Please design the cover that closes the motor end of a robot joint. People work and brush past beside it, so it needs soft edges, and dust and splashes must stay out (IP54).

Datum is the joint's axis, z up, with the side port at 0°. The housing is a 150 mm barrel. Its rim is cut by a plane that crosses the axis at z = 135 and rises 17° toward the port. A foam ring, 3 mm thick and 3 mm wide, lies on the rim and should be squeezed to 2 mm.

Inside, a flat plate 140 mm across has its top at z = 153.6. Under it are six M3 threads at radius 66 mm, at 30°, 90° and so on; your part rests on the plate there. The screws have 6.6 mm sealing washers and take 0.4 Nm. They should be easy to reach from outside. We build 2,000 a year.

A drafted, domed cup with six screw points, 2,000 times a year, suits injection moulding. ASA is tough enough for knocks and keeps its colour without paint. The wall is 2.2 mm and the sides have 1.5° of draft.

The screws sit well below the crown. Solid posts down to them would sink and warp, so each screw has a recess from outside, with a boss wall of 1.8 mm behind it. The recesses run out over the edge, where a key can reach them. Near the port the slanted rim rises so high that two recesses end higher up, and a short well leads on to the screw. A plain round well would leave about 5 mm of plastic up to the outer face, over twice the wall, and that would sink. So each well widens outward into a slot that ends 2.2 mm from the outer face, with its floor there at z = 159, a wall's thickness above the foam's seat. Through the draft, the wall outside the slot thins to about 1.9 mm at its top.

A seat in the skirt squeezes the foam to 2 mm, while the skirt's edge stays 0.4 mm off the housing, so the screws load the foam and the plate only. A bead, 1.6 mm proud, hides the foam. The top edge is rounded with 11 mm for people's sake, and 1.1 mm rounds join the bosses to crown and wall. The bead's lower edge has a 0.5 mm round, as a hand or arm can brush it. The mouths of the recesses can be brushed too, but are still drawn sharp, because the program's fillet fails on them: the mould maker must give them 0.5 mm rounds in the mould's own model before the mould is made.

The part in build123d (millimetres):

```python
"""Large lid."""

import math
from dataclasses import dataclass
from functools import cache
from build123d import *

SHOULDER_HEIGHT = 180.7
UPPER_ARM_OFFSET = 176
RATIO = 101  # 200 teeth on the fixed flexspline, 202 on the circular spline
CLEARANCE = {3: 3.4, 4: 4.5, 5: 5.5, 6: 6.6, 8: 10, 12: 13.5}
CLAMP_BAND = 14
SLIDE_GAP = 1
COLLAR_BAND = 10.5
PLATE_T = 5
BRAKE_Z = 4.5
BRAKE_T = 1.5
LINING_T = 0.5
PRESSURE_T = 1
PRESSURE_Z = BRAKE_Z + BRAKE_T + LINING_T
BOARD_HEIGHT = 18
BOARD_T = 1.6
COVER_T = 1
GUARD_T = 2
RIM_SLANT, LID_SLANT, LID_WALL, LID_DRAFT = 17, 5, 2.2, 1.5
RIM_STRETCH = 1 / math.cos(math.radians(RIM_SLANT))
BEAD_OUT, BEAD_HIGH, RECESS_R, CROWN = 1.6, 6.8, 3.8, 2
RECESS_WALL, RECESS_ROUND, BOSS_ROUND, LID_FILLET = 1.8, 0.5, 2, LID_WALL / 2  # the round at a recess's floor clears the screw's washer
GASKET_W = 3
GASKET_GAP = 2
SKIRT_GAP = 0.4
EDGE_ROUND = 0.5  # where a hand or arm can brush the bead; the mould maker adds the same round to the recesses' mouths


@dataclass(frozen=True)
class Port:
    """A clamped connection."""
    r: float
    pilot_r: float
    dowel_r: float
    dowel: int  # twice as long as it is thick

    dowel_depth = property(lambda port: port.dowel + 0.5)


@dataclass(frozen=True)
class Size:
    """A joint. Its z runs from the housing's output end to the lid; the side port points along +x."""
    name: str
    r: float
    wall: float
    port: Port | None  # None: screwed
    port_z: float
    neck: float
    blend: float
    rim_z: float
    lid_z: float
    lid_round: float
    posts: tuple
    post_r: float
    upper_post: float
    ribs: tuple
    gear: int
    gear_nm: float  # the highest average torque that the reducer's maker permits
    gear_r: float
    mouth_r: float
    race_r: float
    spline_r: float
    pitch_r: float
    flange_t: float
    spline_t: float
    race_t: float
    brim_t: float
    bolt: int
    output_r: float
    fixed_r: float
    output_screw: int
    gear_screw: int
    shaft: int
    bearing: str
    bearing_r: float
    bearing_mid_r: float
    bearing_t: float
    seal_r: float
    stator_r: float
    gap_r: float
    stator_z: float
    stator_t: float
    can_z: float
    brake_angle: float
    brake_r: float
    disc_t: float
    disc_free: float
    disc_fitted: float
    wire: float
    amps: int
    motor_nm: float
    peak_nm: float
    speed: float

    band = property(lambda j: CLAMP_BAND if j.port else COLLAR_BAND)
    zone = property(lambda j: j.band + SLIDE_GAP)
    shaft_r = property(lambda j: j.shaft / 2)
    tube_r = property(lambda j: math.floor(j.shaft / 2 - 3))
    hub_r = property(lambda j: j.shaft / 2 + 2.5)
    hub_top = property(lambda j: PRESSURE_Z + PRESSURE_T + j.disc_fitted)
    clutch_r = property(lambda j: j.shaft / 2 + 9)
    cap_screw_r = property(lambda j: j.bearing_r + 6.5)
    tube_z = property(lambda j: j.flange_t - 11)
    race_z = property(lambda j: j.flange_t + j.spline_t)
    seat_z = property(lambda j: j.race_z + 1 + j.race_t + j.brim_t)
    floor_z = property(lambda j: j.seat_z + 1.5 + j.wall)
    ledge_z = property(lambda j: j.race_z + 1 + j.gear_screw)
    boss_z = property(lambda j: j.floor_z - j.bearing_t - 6)
    plate_z = property(lambda j: j.can_z + PLATE_T)
    plate_r = property(lambda j: j.r - j.wall - 0.6)
    plate_screw_r = property(lambda j: j.stator_r + 3.75)
    board_z = property(lambda j: j.plate_z + BOARD_HEIGHT)
    cover_z = property(lambda j: j.board_z + BOARD_T + j.upper_post)
    recess_z = property(lambda j: j.cover_z + COVER_T + LID_WALL)
    bead_x = property(lambda j: -j.r * tan(RIM_SLANT) * tan(LID_DRAFT))
    star_r = property(lambda j: j.brake_r - 1.5)
    well_r = property(lambda j: j.star_r + 0.7)
    flat_x = property(lambda j: j.well_r + GUARD_T)
    link_wire = property(lambda j: max(j.wire, LINK_WIRE))
    rated_nm = property(lambda j: min(round(j.motor_nm * RATIO * 0.8), j.gear_nm))


BASE_HEIGHT = 86
LARGE_PORT = Port(75, 43, 51, 5)
LARGE_PORT_Z = SHOULDER_HEIGHT - BASE_HEIGHT - CLAMP_BAND - SLIDE_GAP
LINK_WIRE = 2.4
LARGE = Size(
    "Large", r=75, wall=4, port=LARGE_PORT, port_z=LARGE_PORT_Z, neck=UPPER_ARM_OFFSET - LARGE_PORT_Z - CLAMP_BAND - SLIDE_GAP, blend=5,
    rim_z=135, lid_z=168, lid_round=11, posts=(30, 90, 150, 210, 270, 330), post_r=66, upper_post=13, ribs=(120, 150, 210, 240),
    gear=32, gear_nm=281, gear_r=71, mouth_r=71, race_r=58, spline_r=55, pitch_r=40.5, flange_t=10, spline_t=20, race_t=24, brim_t=5,
    bolt=5, output_r=50, fixed_r=66, output_screw=35, gear_screw=40,
    shaft=25, bearing="6005", bearing_r=23.5, bearing_mid_r=16, bearing_t=12, seal_r=17.5,
    stator_r=56.75, gap_r=35, stator_z=74, stator_t=36, can_z=115, brake_angle=180, brake_r=63, disc_t=0.7, disc_free=1.6, disc_fitted=1,
    wire=2.8, amps=25, motor_nm=4, peak_nm=330, speed=120)
UP, DOWN = (Align.CENTER, Align.CENTER, Align.MIN), (Align.CENTER, Align.CENTER, Align.MAX)


def tan(degrees):
    return math.tan(math.radians(degrees))


def polar(r, degrees):
    return r * math.cos(math.radians(degrees)), r * math.sin(math.radians(degrees))


def around(r, angles, z=0, then=Location()):
    """Places on a circle about z."""
    return [Rot(0, 0, a) * Pos(r, 0, z) * then for a in angles]


def section(points, plane):
    """A third number rounds that corner."""
    with BuildSketch(plane) as sketch:
        Polygon(*[point[:2] for point in points], align=None)
        for x, y, radius in (point for point in points if len(point) == 3):
            fillet(sketch.vertices().sort_by_distance((x, y, 0))[0], radius)
    return sketch.sketch


def turned(points, mode=Mode.ADD, at=Location()):
    """Revolves a section of (r, z) points about the z of a place."""
    revolve(section(points, Plane(at * Plane.XZ.location)), at.z_axis, mode=mode)


def bore(d, depth):
    Cylinder(d / 2, depth, align=DOWN, mode=Mode.SUBTRACT)


def slanted(z, degrees):
    """A plane through the axis at z that rises toward the side port."""
    return Plane(Pos(0, 0, z) * Rot(0, -degrees, 0))


def lid_body(j, inset=0, below=0):
    """The lid's drafted, crowned cup, or with an inset the room in it."""
    low, high = j.rim_z - j.r, j.lid_z + 20
    top = slanted(j.lid_z + CROWN - inset, LID_SLANT).location
    radius = lambda z: j.r - inset + (j.rim_z - z) * tan(LID_DRAFT)
    with BuildPart() as part:
        turned([(0, low), (radius(low), low), (radius(high), high), (0, high)])
        with BuildSketch(Plane(top * Plane.XZ.location)):
            with BuildLine():
                crown = Bezier((0, 0), (-j.r, 0), (-2 * j.r, -4 * CROWN))
                Polyline(crown @ 1, (-2 * j.r, 50), (0, 50), crown @ 0)
            make_face()
        revolve(axis=top.z_axis, mode=Mode.SUBTRACT)
        fillet(part.faces().sort_by(Axis.Z)[-1].edges(), j.lid_round - inset)
        split(bisect_by=slanted(j.rim_z + SKIRT_GAP - below, RIM_SLANT), keep=Keep.TOP)
    return part.part


def lid_bead(j):
    with BuildPart() as part:
        with Locations((j.bead_x, 0, j.rim_z)):
            Cylinder(j.r + BEAD_OUT, 2 * j.r)
        split(bisect_by=slanted(j.rim_z + BEAD_HIGH, RIM_SLANT), keep=Keep.BOTTOM)
        fillet(part.faces().sort_by(Axis.Z)[-1].edges(), 4)
        split(bisect_by=slanted(j.rim_z + SKIRT_GAP, RIM_SLANT), keep=Keep.TOP)
        fillet(part.faces().filter_by(GeomType.PLANE).sort_by(Axis.Z)[0].edges(), EDGE_ROUND)
    return part.part


def gasket_seat(j):
    with BuildPart() as part:
        with Locations((j.bead_x, 0, j.rim_z)):
            Cylinder(j.r + 0.5, 2 * j.r)
            Cylinder(j.r - GASKET_W - 0.5, 2 * j.r, mode=Mode.SUBTRACT)
        split(bisect_by=slanted(j.rim_z + GASKET_GAP * RIM_STRETCH, RIM_SLANT), keep=Keep.BOTTOM)
        split(bisect_by=slanted(j.rim_z - 3, RIM_SLANT), keep=Keep.TOP)
    return part.part


def screw_recess(r, corner, height=25):
    """The drafted recess round a lid screw, or the boss behind it; it runs out along x."""
    flank = [(r, 0, corner), (r + height * tan(LID_DRAFT), height)]
    with BuildPart() as part:
        revolve(section([(0, 0), *flank, (0, height)], Plane.YZ), Axis.Z, 180)
        extrude(section(flank + [(-y, *rest) for y, *rest in reversed(flank)], Plane.YZ), amount=16, dir=(1, 0, 0))
    return part.part


def lid_room(j):
    boss = screw_recess(RECESS_R + RECESS_WALL, BOSS_ROUND)
    with BuildPart() as part:
        add(lid_body(j, LID_WALL, below=8))
        with Locations(*around(j.post_r, j.posts, j.recess_z - LID_WALL)):
            add(boss, mode=Mode.SUBTRACT)
        fillet(part.edges(Select.NEW), LID_FILLET)  # where the bosses meet crown and side wall
        add(gasket_seat(j))
    return part.part


def well_slot(j, floor):
    """Widens a screw's well outward, and leaves the lid's wall outside it."""
    end = j.r + (j.rim_z - floor) * tan(LID_DRAFT) - LID_WALL - j.post_r
    with BuildPart() as part:
        add(screw_recess(RECESS_R - 0.4, RECESS_ROUND))
        split(bisect_by=Plane(Pos(end, 0, 0) * Rot(0, 90 + LID_DRAFT, 0)), keep=Keep.BOTTOM)
    return part.part


def lid_outside(j):
    recess = screw_recess(RECESS_R, RECESS_ROUND)
    rim = lambda r, angle: j.rim_z + polar(r, angle)[0] * tan(RIM_SLANT)
    with BuildPart() as part:
        add(lid_body(j))
        add(lid_bead(j))
        for angle in j.posts:  # each screw's recess runs out over the edge, above the bead
            floor = max(j.recess_z, math.ceil(rim(j.r, angle) + BEAD_HIGH + 1))
            with Locations(*around(j.post_r, [angle], floor)):
                add(recess, mode=Mode.SUBTRACT)
            if floor > j.recess_z:
                with Locations(*around(j.post_r, [angle], j.recess_z)):
                    Cone(RECESS_R - 0.3, RECESS_R - 0.1, 10, align=UP, mode=Mode.SUBTRACT)
                low = math.ceil(rim(j.r - LID_WALL, angle) + GASKET_GAP * RIM_STRETCH + LID_WALL)  # a wall's thickness above the foam's seat
                slot = well_slot(j, low)
                with Locations(*around(j.post_r, [angle], low)):
                    add(slot, mode=Mode.SUBTRACT)
        with Locations(*around(j.post_r, j.posts, j.recess_z)):
            bore(CLEARANCE[3], LID_WALL)
    return part.part


@cache
def make_lid(j):
    with BuildPart() as part:
        add(lid_outside(j))
        add(lid_room(j), mode=Mode.SUBTRACT)
    return part.part


result = make_lid(LARGE)
```
